At the outer end of a robot's fixed wheel axle, this piece must press on a bearing and so clamp the hub's parts together with 8 kN. With the bearing's outer face as zero, the inner ring measures 15 to 20.4 mm in diameter, and the 15 mm axle ends 0.5 mm inside it with an M6 thread in its middle. The wheel's drum turns round it with a 28 mm bore as far as 2 mm out, a rib of the robot's housing passes 8 mm out, which the screw must clear too, and the yearly need is 400.

The screw pulls near the middle and the bearing resists near the rim, so the piece works as a small plate in bending and needs thickness. It is turned from C45 bar, 19 mm in diameter and 5 mm thick, then faced on its seat and blackened.

At 19 mm it covers most of the inner ring but stays inside its 20.4 mm edge, clear of the seal and the turning drum. Allowing for the ring's chamfer, 8 kN over 88 mm2 gives 91 MPa on the seat.

The hole is 6.6 mm, with a 90 degree countersink of 13.44 mm for a full M6 head. The cone centres the washer on the axle and keeps the outside flush. It goes 3.4 mm deep and leaves 1.6 mm of straight hole. The flat seat bridges the 0.5 mm gap to the axle's end, so no force is lost there.

CAD program (OpenSCAD, mm):

```openscad
// Axle washer. It stands clear of the axle's end, and carries the screw's whole pull out to the bearing's inner ring.

$fn = 96;
eps = 0.01;

CLEARANCE = 6.6;  // M6, ISO 273, medium
AXLE_WASHER_D = 19;
AXLE_WASHER_T = 5;
AXLE_WASHER_SINK = 13.44;  // countersunk for an ISO 10642 M6 head

AXLE_WASHER_OUTSIDE = [
    [AXLE_WASHER_D - 1, AXLE_WASHER_T],
    [AXLE_WASHER_D, AXLE_WASHER_T - 0.5],
    [AXLE_WASHER_D, 0]
];

// A solid of revolution from a half section of [diameter, z] points.
module turned(profile) {
    rotate_extrude()
        polygon([for (p = profile) [p[0] / 2, p[1]]]);
}

// A through hole with a 90 degree countersink, down from z = t.
module countersunk_hole(d, sink, t) {
    translate([0, 0, -eps])
        cylinder(h = t + 2 * eps, d = d);
    translate([0, 0, t - sink / 2])
        cylinder(h = sink / 2 + eps, r1 = 0, r2 = sink / 2 + eps);
}

difference() {
    turned(concat([[0, AXLE_WASHER_T]], AXLE_WASHER_OUTSIDE, [[0, 0]]));
    countersunk_hole(CLEARANCE, AXLE_WASHER_SINK, AXLE_WASHER_T);
}
```
